- This piece adds lift to a pool cleaner on its heavier side. It must displace at least 0.14 litre at 2 m depth for the machine's life.
- Datum: X from the machine's middle, Y from its middle toward the end, Z from the pool floor.
- It is fixed to an end wall at Y 132, which leans outward by 0.75 degrees as it rises.
- Room: X 24.5 to 156, Y up to 170, Z 138 to 178. An opening in the outer shell ends at Z 138, and the piece should not show in it.
- Obstacles from above: a boss 8.6 mm across at X 91, Y 147, down to Z 156, with a web to the wall. A shelf from the wall to Y 153.5, down to Z 175. A rib 1.6 mm thick at Y 155, down to Z 171.
- Chlorinated water, 15 to 35 °C.
- 40,000 a year.

The space is full of obstacles, so a plain cut slab would lose too much volume. I blow closed-cell polyethylene foam in a shut two-plate mould, from a weighed charge. That forms the steps directly and leaves a skin.

The block is 126 x 37 mm at its foot and stands from Z 139 to 177.5. Its foot is thus 1 mm above the shell's opening. The sides have 1 degree of draft, close to the lean of the wall that it is glued to.

Its top is stepped. It stays 0.5 mm below the shelf and the rib, and a slot 10.6 mm wide passes the boss with about 1 mm to spare. All these cuts open upward, so the mould needs no slides.

About 0.16 litre remains, which lifts 1.6 N less the foam's weight. That is at the surface. At 2 m the water adds 0.2 bar, and the gas alone would shrink to 101/121, or 84%, which leaves only 0.13 litre. The cell walls must therefore hold the loss to about 12%. I start with a firm foam of 60 kg/m³, about 10 g a block. Its loss after long soaking at 0.2 bar is still to be measured before production, and a heavier charge is the remedy if it is too great. The block is symmetrical about the boss, so one shape serves both ends of the machine.

CAD program (CadQuery, mm):

```python
"""Buoyancy block. Closed-cell foam on an end wall, round a boss, and under a shelf and a rib. X is measured from the boss, which stands at X 91 in the machine; Y and Z are the machine's."""

import math
import cadquery as cq

DRAFT = 1
WALL = 3
BOSS_D = 8.6
DECK_Z = 178
DECK_BOSS_Y = 147
DECK_RIB_Y, DECK_RIB_H = 155, 7
BUOY_L, BUOY_W, BUOY_Z = 126, 37, 139
TUB_Y = 132.5
TUB_DRAFT = 0.75


def tan(degrees):
    return math.tan(math.radians(degrees))


def pad(y, w, h, z0, z1, r=0):
    """A block, rib or pocket: w by h with corners r at z0, narrower by its draft at z1."""
    outline = cq.Sketch().rect(w, h)
    if r:
        outline = outline.vertices().fillet(r)
    return (
        cq.Workplane("XY", origin=(0, y, z0))
        .placeSketch(outline)
        .extrude(z1 - z0, taper=DRAFT)
    )


wall = TUB_Y - (DECK_Z - BUOY_Z) * tan(TUB_DRAFT)
block = (
    pad(wall + BUOY_W / 2, BUOY_L, BUOY_W, BUOY_Z, DECK_Z - 0.5, 4)
    .cut(pad(wall, BOSS_D + 2, 2 * (DECK_BOSS_Y - wall) + BOSS_D + 2, DECK_Z, DECK_Z - 23, 3))
    .cut(pad(wall, 2 * BUOY_L, 2 * (DECK_RIB_Y - wall), DECK_Z, DECK_Z - WALL - 0.5))
    .cut(pad(DECK_RIB_Y, 2 * BUOY_L, 6, DECK_Z, DECK_Z - DECK_RIB_H - 0.5))
)

result = block
```
